We need a removable ledge that carries one side of a milling table. Each machine has two, so 1,000 a year.

It lies against a vertical aluminium wall, 650 mm long between two end plates. Take the ledge's top face as height 0. The wall has a groove 4.15 mm high and 2.15 mm deep, its upper edge at -4, and five M4 threads, 5 mm deep, at -19, spaced 140 mm about the middle. Keep the wall below -24 free.

Seven table boards rest on the top face. Their M6 screws come down 9 mm from the wall and reach 9.5 mm below the top. Their square nuts, 10 mm across and 5 mm high, must slide to any place along the ledge.

Expect 450 N down at one board's end, or 250 N up. Users take the ledge off now and then, from inside the machine, among wood dust.

The section is the same from end to end and needs an undercut slot, so it is extruded in 6063, sawn to 649 mm and drilled. The missing millimetre lets it drop between the end plates.

The nose is 18 mm wide and 14 mm high. Its T-slot has a 6.6 mm mouth and a 10.6 mm chamber, which keeps the nuts from turning. It is 10.5 mm deep, 1 mm more than the screws reach, over a 3.5 mm floor.

A key 4 mm high and 2 mm deep enters the wall's groove and takes the vertical load, so the screws need not carry it in shear. The 5 mm flange runs down to -24 and puts the screw heads below the nose, where a key reaches them. The load tips the ledge about the flange's lower edge. At worst it bears on the nose's inner edge: 450 x 18 / 5 = 1,620 N, which a single M4 could hold.

The part in CadQuery (millimetres):

```python
"""Table ledge. Carries the table at its upper level. It is unscrewed for the lower one, so that the panels go straight down and their screws lie open.

Y is up: the top face, the brief's height 0, lies at Y = 78, and the wall's face at X = 217. The length runs along Z, about its middle."""

import cadquery as cq

CLEAR = {2: 2.4, 3: 3.4, 4: 4.5, 5: 5.5, 6: 6.6}
EASE = 0.4
SLOT_M6 = (6.6, 2.5, 10.6, 8)  # T-slot for DIN 557 M6 nuts
BED_L = 650
TABLE_Z = 100
BEAM_IN = 217
LEDGE_X = 208
LEDGE_W = 18
LEDGE_H = 14
LEDGE_FLANGE, LEDGE_LOW, LEDGE_BOLT_Z, LEDGE_BOLT_PITCH, LEDGE_BOLTS, LEDGE_SHORT = 5, 54, 59, 140, 5, 1
KEY_Z = 72
KEY_H = 4
KEY_OUT = 2
PANEL_T = 22
LEDGE_Z = TABLE_Z - PANEL_T


def t_slot(x, y, slot):
    """The outline of a T-slot whose mouth lies at x, y and opens toward +Y."""
    opening, lip, width, height = slot
    return [
        (x + opening / 2, y),
        (x + opening / 2, y - lip),
        (x + width / 2, y - lip),
        (x + width / 2, y - lip - height),
        (x - width / 2, y - lip - height),
        (x - width / 2, y - lip),
        (x - opening / 2, y - lip),
        (x - opening / 2, y),
    ]


ledge_section = [
    (BEAM_IN - LEDGE_W, LEDGE_Z - LEDGE_H),
    (BEAM_IN - LEDGE_FLANGE, LEDGE_Z - LEDGE_H),
    (BEAM_IN - LEDGE_FLANGE, LEDGE_LOW),
    (BEAM_IN, LEDGE_LOW),
    (BEAM_IN, KEY_Z - KEY_H / 2),
    (BEAM_IN + KEY_OUT, KEY_Z - KEY_H / 2),
    (BEAM_IN + KEY_OUT, KEY_Z + KEY_H / 2),
    (BEAM_IN, KEY_Z + KEY_H / 2),
    (BEAM_IN, LEDGE_Z),
    *t_slot(LEDGE_X, LEDGE_Z, SLOT_M6),
    (BEAM_IN - LEDGE_W, LEDGE_Z),
]

ledge = (
    cq.Workplane("XY")
    .polyline(ledge_section)
    .close()
    .extrude((BED_L - LEDGE_SHORT) / 2, both=True)
    .edges("|Z")
    .fillet(EASE)
)

holes = (
    cq.Workplane("YZ", origin=(BEAM_IN - LEDGE_FLANGE, LEDGE_BOLT_Z, 0))
    .rarray(1, LEDGE_BOLT_PITCH, 1, LEDGE_BOLTS)
    .circle(CLEAR[4] / 2)
    .extrude(LEDGE_FLANGE)
)

result = ledge.cut(holes)
```
